- Holds burning coals in a grill bowl, off its floor and clear of its air inlets, and lets air up to them. It lifts out for emptying.
- Datum: centre of the bowl's outside floor, x lengthways.
- Supports: four 5.5 mm pins from the long walls, axes at x = ±161, z = 38, tips at y = ±96.
- Room: about 373 x 224 inside the walls, with upright corners of about 21.5 mm radius. Wires under the grate hang down to z = 92.
- Inlets: 18 mm holes in the long walls, tops at z = 49.
- End walls: M6 screws at y = ±33.5, z = 61, with tips at x = ±177.4 and 24 mm washers. The tray must drop past them.
- Long walls: damper nuts at z = 40 reach in to y = ±105.
- Fuel: 1 kg of briquettes, about 1.6 litres, at 500 C.
- Quantity: 50,000 a year.

Enamelled 0.6 mm steel stands the heat and the wet ash, and one press stroke forms the whole section. It is a V with wings rising at 12 degrees, which gathers the coals along the middle and rests on the pin tips without any fixing.

At 100 mm from the centre the long edges turn up at 60 degrees. They end at z = 57, 8 mm above the inlets, so coals cannot roll against the holes, and they pass the damper nuts by about 3 mm. Level with these edges the tray holds about 1.8 litres.

It measures 354 x 218, which leaves air gaps of about 3 mm along the sides and 9 at the ends. A notch 10 deep and 100 wide in each end passes the handle screws and washers and lets more air up. Small embers can fall there, which I accept.

The model, in CadQuery:

```python
"""Charcoal tray. A shallow V that holds the coals off the floor and the inlets; air rises through its notches and round its edges.

Its origin is the middle of the V's fold, on the underside; in the bowl this lies 20.2 mm above the outside of the floor.
"""

from math import cos, radians, sin, tan
import cadquery as cq

BOWL_DEPTH = 96
TRAY_L, TRAY_W, TRAY_T, TRAY_SLOPE, TRAY_R, TRAY_CORNER = 354, 218, 0.6, 12, 1, 8  # the bowl's corners locate it
RIM_Y, RIM_ANGLE = 100, 60  # its long edges turn up in front of the inlets, and end above them
NOTCH_L, NOTCH_W, NOTCH_R = 10, 100, 3  # its ends pass the handles' screws and nuts wherever it lies


def bent_sheet(outer, inner, length, thickness, radius):
    """Bent sheet between the lines through its outer and inner corners; radius is the inner one."""
    sheet = cq.Workplane("YZ").polyline(outer + inner[::-1]).close().extrude(length / 2, both=True)
    for corners, bend in ((outer, radius + thickness), (inner, radius)):
        for y, z in corners[1:-1]:
            sheet = sheet.edges(cq.selectors.NearestToPointSelector((0, y, z))).fillet(bend)
    return sheet


def tray_sheet(half_width):
    slope, rim = radians(TRAY_SLOPE), radians(RIM_ANGLE)
    knee = RIM_Y * tan(slope)
    top = knee + (half_width - RIM_Y) * tan(rim)
    outer = [(-half_width, top), (-RIM_Y, knee), (0, 0), (RIM_Y, knee), (half_width, top)]

    # the inner corners lie on the bisectors of the bends, the ends are square to the sheet
    miter = TRAY_T / cos((rim - slope) / 2)
    knee_y = RIM_Y - miter * sin((rim + slope) / 2)
    knee_z = knee + miter * cos((rim + slope) / 2)
    end_y, end_z = half_width - TRAY_T * sin(rim), top + TRAY_T * cos(rim)
    inner = [(-end_y, end_z), (-knee_y, knee_z), (0, TRAY_T / cos(slope)), (knee_y, knee_z), (end_y, end_z)]
    return bent_sheet(outer, inner, TRAY_L, TRAY_T, TRAY_R)


tray = tray_sheet(TRAY_W / 2)

outline = (
    cq.Workplane("XZ")
    .rect(TRAY_L, 2 * tray.val().BoundingBox().zmax)
    .extrude(TRAY_W, both=True)
    .edges("|Y")
    .fillet(TRAY_CORNER)
)
notches = (
    cq.Workplane("XY")
    .rarray(TRAY_L, 1, 2, 1)
    .rect(2 * NOTCH_L, NOTCH_W)
    .extrude(BOWL_DEPTH)
    .edges("|Z")
    .fillet(NOTCH_R)
)

result = tray.intersect(outline).cut(notches)
```
